- The axle on which a drone's arm folds down by 93 degrees, by hand.
- Datum: middle of the joint, along the axle.
- Two fixed aluminium cheeks lie from 8.5 to 13.5 mm on each side, with 4.00 mm holes.
- The arm's two prongs bear on the axle from 5.5 to 7.65 mm on each side, also with 4.00 mm holes.
- Rotor lift loads the axle with 560 N across, shared by both prongs.
- It must not turn in the cheeks, work loose, or squeeze them together.
- It goes in from one side, after the arm is in place.
- Outdoors, dust and wet grass.
- 1,800 a year.

Each prong presses with 280 N, about 4.4 mm from the middle of its cheek, which bends the pin with 1,230 N mm. One end is tapped M3, and across that hollow end the section modulus is 4.1 mm³, so the stress is about 300 MPa. Quenched and tempered 42CrMo4 yields at around 900 MPa. The pin is turned from bar and zinc plated.

A 4.03 mm land, 4.5 mm long, sits under the head and is pressed into the first cheek, so the pin cannot turn. The rest is 3.96 mm and slides through prongs and far cheek.

The shank is 27.1 mm long, 0.1 mm more than the joint is wide. A button screw in the tapped end therefore seats on the pin and leaves the cheeks unsqueezed. The 6 mm head is only 0.8 mm thick, as the press fit and the screw share the job of holding the pin.

The model, in build123d:

```python
"""Pivot pin, along z. z = 0 is under the head, on the first cheek's outer face; the brief's datum is at z = 13.5."""

from build123d import *

PIVOT_THREAD = 3
BRACKET_W = 27
HOLE_LEAD_IN = 0.3
PIVOT_D = 4
PIVOT_HEAD_D, PIVOT_HEAD_T = 6, 0.8
PIVOT_PLAY, PIVOT_TAPPED, PIVOT_CHAMFER = 0.04, 6.6, 0.2
PIVOT_PRESS, PIVOT_PRESS_L = 0.03, 4.5  # the land under the head is pressed into its cheek, so the pin cannot turn
PIVOT_L = BRACKET_W + 0.1  # the screw seats on the pin's end and leaves the cheeks free
BELOW, ABOVE = (Align.CENTER, Align.CENTER, Align.MAX), (Align.CENTER, Align.CENTER, Align.MIN)

shank, land = (PIVOT_D - PIVOT_PLAY) / 2, (PIVOT_D + PIVOT_PRESS) / 2
with BuildPart() as pin:
    Cylinder(shank, PIVOT_L, align=ABOVE)
    Cylinder(land, PIVOT_PRESS_L, align=ABOVE)
    with Locations((0, 0, PIVOT_PRESS_L)):
        Cone(land, shank, HOLE_LEAD_IN, align=ABOVE)
    Cylinder(PIVOT_HEAD_D / 2, PIVOT_HEAD_T, align=BELOW)
    chamfer(pin.edges().group_by(Axis.Z)[-1], PIVOT_CHAMFER)
    with Locations((0, 0, PIVOT_L)):
        Hole(PIVOT_THREAD / 2, PIVOT_TAPPED)

result = pin.part
```
